Design the body of a toy car's driven rear wheel. Positions run outward along the axle from the gear case's end face, in mm.

- Axle: 5 diameter; its hexagon head, 8 across flats, lies from 12.7 to 15.7 and drives the wheel with up to 0.136 N m.
- Tyre: a soft band 13 wide, from 3.7 to 16.7, free bore 102.4, with six inner notches 3 wide and 1.2 deep, from 3.7 to 13.7. At its inner edge it is 107 across.
- Trim ring: bore 95, sits at 16.7.
- Hub cap: three posts end at 16.7, at (31, ±18.5) and (−36, 0) from the axis, with pilots for 2.6 tapping screws driven from the car's side. A centre post, 7.6 across, touches the axle's head.
- A screw in the car's body, 44 from the axis behind the wheel, must be reachable with the cap off.

A child may push 50 N sideways at the tyre, 55 from the axis. The gear case's flat top is at −2.3. We need 200,000 a year.

The side push decides the structure: 50 x 55 = 2,750 N mm has to get from rim to hub. A web 1.6 mm thick closes the drum at its outer end. Six ribs stiffen it, 12.7 mm deep at the hub, where the bending is greatest, and 4.5 mm deep from 32 mm outward. The ribs are 1 mm thick at their deepest edge and widen to 1.3 mm at the web. ABS suits this, moulded with the parting on the flange.

The hub starts 0.2 mm from the gear case. Its bore is 4.96 mm, so the axle is pressed in and centred; a hexagonal pocket takes the torque.

The drum is 103.6 mm across and stretches the tyre by 1.2 mm. Six keys enter the tyre's notches and stop it creeping, and a 107 mm flange backs its inner edge. A lip centres the trim ring. The web has three clearance holes for the cap's screws and one of 5.4 mm for a screwdriver.

The part in CadQuery (millimetres):

```python
"""Wheel core. z runs outward from the flange's inner face, which lies 1.2 mm outward of the gear case's end face."""

import math
import cadquery as cq

THIN = 1.6  # thickness of the web, height of the ring's lip
RIB_DRAFT = 0.6
CLEAR = 2.8
WELL = 5.4
FLANGE_R = 53.5
FLANGE_T = 2.5
DRUM_R = 51.8
TREAD_W = 13
TREAD_KEYS = 6
TREAD_KEY_W = 3
TREAD_KEY_H = 0.6
TREAD_KEY_END = 12.5
RING_BORE_R = 47.5
CAP_SCREWS, SERVICE_HOLE = [(31, 18.5), (31, -18.5), (-36, 0)], (0, -43)
PRESS = 0.04
AXLE_D = 5
AXLE_HEX = 8
AXLE_HEAD = 3
HUB_Z = -1
DRUM_H = FLANGE_T + TREAD_W
HUB_END = FLANGE_T + TREAD_W - 1 - AXLE_HEAD


def widening(height):
    """How far each side of a rib or a pocket moves out between its tip and its root."""
    return height * math.tan(math.radians(RIB_DRAFT))


def turn(profile):
    """A (radius, z) outline revolved about z."""
    return cq.Workplane("XZ").polyline(profile).close().revolve(360, (0, 0, 0), (0, 1, 0))


lean, web, lip = 0.16, DRUM_H - THIN, RING_BORE_R - 0.4
flange = [(DRUM_R - 1.5, 0), (FLANGE_R - 0.5, 0), (FLANGE_R, 0.5), (FLANGE_R - 0.05, FLANGE_T)]
drum = [(DRUM_R, FLANGE_T), (DRUM_R - lean, DRUM_H - 0.5), (DRUM_R - lean - 0.5, DRUM_H)]
pilot = [(lip, DRUM_H), (lip - 0.1, DRUM_H + THIN), (lip - 1.1, DRUM_H + THIN), (lip - 1.2, DRUM_H)]  # centres the ring
hub = [(0, DRUM_H), (0, HUB_Z), (5, HUB_Z), (5.12, HUB_END - 2.5), (6.3, HUB_END - 1), (6.35, web)]

# deep at the hub, where a push on the tyre bends the wheel most
rib_h = web - 1
ribs = (
    cq.Workplane("XY", origin=(0, 0, web))
    .polarArray(DRUM_R / 2 + 1.5, 15, 360, 6)
    .rect(DRUM_R - 5 + 2 * widening(rib_h), 1 + 2 * widening(rib_h))
    .extrude(-rib_h, taper=RIB_DRAFT)
    .intersect(turn([(0, 1.2), (6, 1.2), (32, web - 4.5), (DRUM_R, web - 4.5), (DRUM_R, web), (0, web)]))
)

key_h = TREAD_KEY_END - FLANGE_T
tread_keys = (
    cq.Workplane("XY", origin=(0, 0, FLANGE_T))
    .polarArray(DRUM_R + TREAD_KEY_H - 0.8, 0, 360, TREAD_KEYS)
    .rect(1.6 + 2 * widening(key_h), TREAD_KEY_W + 2 * widening(key_h))
    .extrude(key_h, taper=RIB_DRAFT)
)

pocket_h = DRUM_H - HUB_END
pocket_flats = AXLE_HEX + 0.06 + 2 * widening(pocket_h)
pocket = (
    cq.Workplane("XY", origin=(0, 0, DRUM_H))
    .polygon(6, pocket_flats / math.cos(math.pi / 6))
    .extrude(-pocket_h, taper=RIB_DRAFT)
)

core = (
    turn([*flange, *drum, *pilot, *hub, (DRUM_R - 1.7, web)])
    .union(ribs)
    .union(tread_keys)
    .cut(pocket)
    .copyWorkplane(cq.Workplane("XY", origin=(0, 0, HUB_END)))
    .pushPoints([(0, 0)])
    .cskHole(AXLE_D - PRESS, AXLE_D - PRESS + 2 * 0.4, 90)
    .copyWorkplane(cq.Workplane("XY", origin=(0, 0, DRUM_H)))
    .pushPoints(CAP_SCREWS)
    .hole(CLEAR)
    .copyWorkplane(cq.Workplane("XY", origin=(0, 0, DRUM_H)))
    .pushPoints([SERVICE_HOLE])
    .hole(WELL)  # with the cap off, a driver reaches the body's screw behind the wheel
)

result = core
```
